The goggles' bridge changes length so that the lenses suit the wearer's eyes. You have the moving half. It runs in a brass sleeve 21 mm long, whose channel is 1.6 mm deep and 14 mm high, with its top and bottom rounded to 0.8 mm radius. A 0.4 mm spring plate shares the channel, behind your part.

Datum: the release button's axis, bridge closed. The sleeve reaches 10.5 mm to either side of it.

- A 2.5 mm upright hinge pin stands 14 mm to one side, its axis 2.35 mm behind the channel's front face. A 9.2 mm high knuckle sits on the middle of the pin. The whole stack is 14.6 mm high.
- The button's 2.4 mm stem passes right through, and must limit the travel.
- Two spring lugs, 1.7 mm wide, enter from behind, 2 mm to the other side of the datum and 2.3 to 3.9 mm above and below it.

Three settings, 3 mm apart. A 50 N pull on the pin must not strain it. Salt air. 30,000 a year.

One strip of 1 mm half-hard brass does it all: with the 0.4 mm spring it leaves 0.2 mm of play in the 1.6 mm channel. A progressive die cuts the openings and curls two loops of 2.6 mm bore round the pin, 9.6 mm apart for the knuckle.

The body is 13.8 mm high, and its front edges are bevelled 0.5 mm to clear the channel's rounded corners. It reaches 10.3 mm past the button, so 14.8 mm stays in the sleeve at full travel.

A 2.8 mm wide slot passes the stem, and its ends are the stops. Three pairs of 2 mm square openings at 3 mm pitch take the lugs with 0.15 mm to spare at each side.

Each loop is 2.5 mm high and takes 25 N, 1.8 mm off the strip's centre: 25 x 1.8/(2.5 x 1²/6) + 25/2.5 = 118 MPa, about a third of yield.

CAD program (CadQuery, mm):

```python
"""Slide."""

from math import cos, radians, sin
import cadquery as cq

T = 1
HINGE_X = 14
LOOP_D = 2.6
LOOP_SPAN = 14.6
CURL = 290
LOOP_GAP = 9.6
SLEEVE_L = 21
SLEEVE_H = 16
EDGE_PLAY, EDGE_BEVEL = 0.1, 0.5  # the slide's edges run in the channel's rounded top and bottom, and the front ones are bevelled clear of the radius
SLOT_W = 2.8
NOTCHES, NOTCH_PITCH, NOTCH_W, NOTCH_Z = 3, 3, 2, 3.2  # two rows of square lock openings in the slide
TOOTH_X = 2
TRAVEL = (NOTCHES - 1) * NOTCH_PITCH
LOOP_R = (LOOP_D + T) / 2
SLIDE_Y = -LOOP_R
SLIDE_W = SLEEVE_H - 2 * (T + EDGE_PLAY)


def both_edges(*corners):
    """An outline of corners (x, y) from its upper half."""
    return [*corners, *[(x, -y) for x, y in corners[::-1]]]


def on_loop(r, turn):
    """A point of the hinge loop, so many degrees round from its foot."""
    angle = radians(-90 - turn)
    return (-HINGE_X + r * cos(angle), r * sin(angle))


def corner_edges(x):
    """The outline's corners at x, as edges through the blank."""
    return cq.selectors.BoxSelector((x - 0.1, -1, -SLEEVE_H), (x + 0.1, 1, SLEEVE_H))


SLIDE_END, SHOULDER = SLEEVE_L / 2 - 0.2, -SLEEVE_L / 2 - 0.2
LOOP_END = -HINGE_X - 3
LOOP_ROOT = LOOP_R + T / 2 + 0.2 - HINGE_X
R_IN, R_OUT = LOOP_R - T / 2, LOOP_R + T / 2

SLOT_ENDS = (0.1, TRAVEL)

# the bent strip
strip = (
    cq.Workplane("XY")
    .moveTo(SLIDE_END, SLIDE_Y - T / 2)
    .lineTo(-HINGE_X, SLIDE_Y - T / 2)
    .threePointArc(on_loop(R_OUT, CURL / 2), on_loop(R_OUT, CURL))
    .lineTo(*on_loop(R_IN, CURL))
    .threePointArc(on_loop(R_IN, CURL / 2), (-HINGE_X, SLIDE_Y + T / 2))
    .lineTo(SLIDE_END, SLIDE_Y + T / 2)
    .close()
    .extrude(LOOP_SPAN / 2, both=True)
)

# its outline seen from the front, with two hinge loops
blank = (
    cq.Workplane("XZ")
    .polyline(
        both_edges(
            (SLIDE_END, SLIDE_W / 2),
            (SHOULDER, SLIDE_W / 2),
            (SHOULDER - 0.5, LOOP_SPAN / 2),
            (LOOP_END, LOOP_SPAN / 2),
            (LOOP_END, LOOP_GAP / 2),
            (LOOP_ROOT, LOOP_GAP / 2),
        )
    )
    .close()
    .extrude(50, both=True)
    .edges(corner_edges(SLIDE_END)).fillet(1)
    .edges(corner_edges(SHOULDER)).fillet(0.2)
    .edges(corner_edges(SHOULDER - 0.5)).fillet(0.5)
    .edges(corner_edges(LOOP_ROOT)).fillet(0.4)
)

# the slot's ends are the two stops
slot = (
    cq.Workplane("XZ")
    .center(sum(SLOT_ENDS) / 2, 0)
    .slot2D(SLOT_ENDS[1] - SLOT_ENDS[0] + SLOT_W, SLOT_W)
    .extrude(3)
)

notches = (
    cq.Workplane("XZ")
    .center(TOOTH_X + TRAVEL / 2, 0)
    .rarray(NOTCH_PITCH, 2 * NOTCH_Z, NOTCHES, 2)
    .rect(NOTCH_W, NOTCH_W)
    .extrude(3)
    .edges("|Y")
    .fillet(0.2)
)

bevels = (
    cq.Workplane("YZ", origin=(SHOULDER, 0, 0))
    .pushPoints([(SLIDE_Y - T / 2, side * SLIDE_W / 2) for side in (1, -1)])
    .polygon(4, 2 * EDGE_BEVEL)
    .extrude(SLIDE_END - SHOULDER)
)

result = strip.intersect(blank).cut(slot).cut(notches).cut(bevels)
```
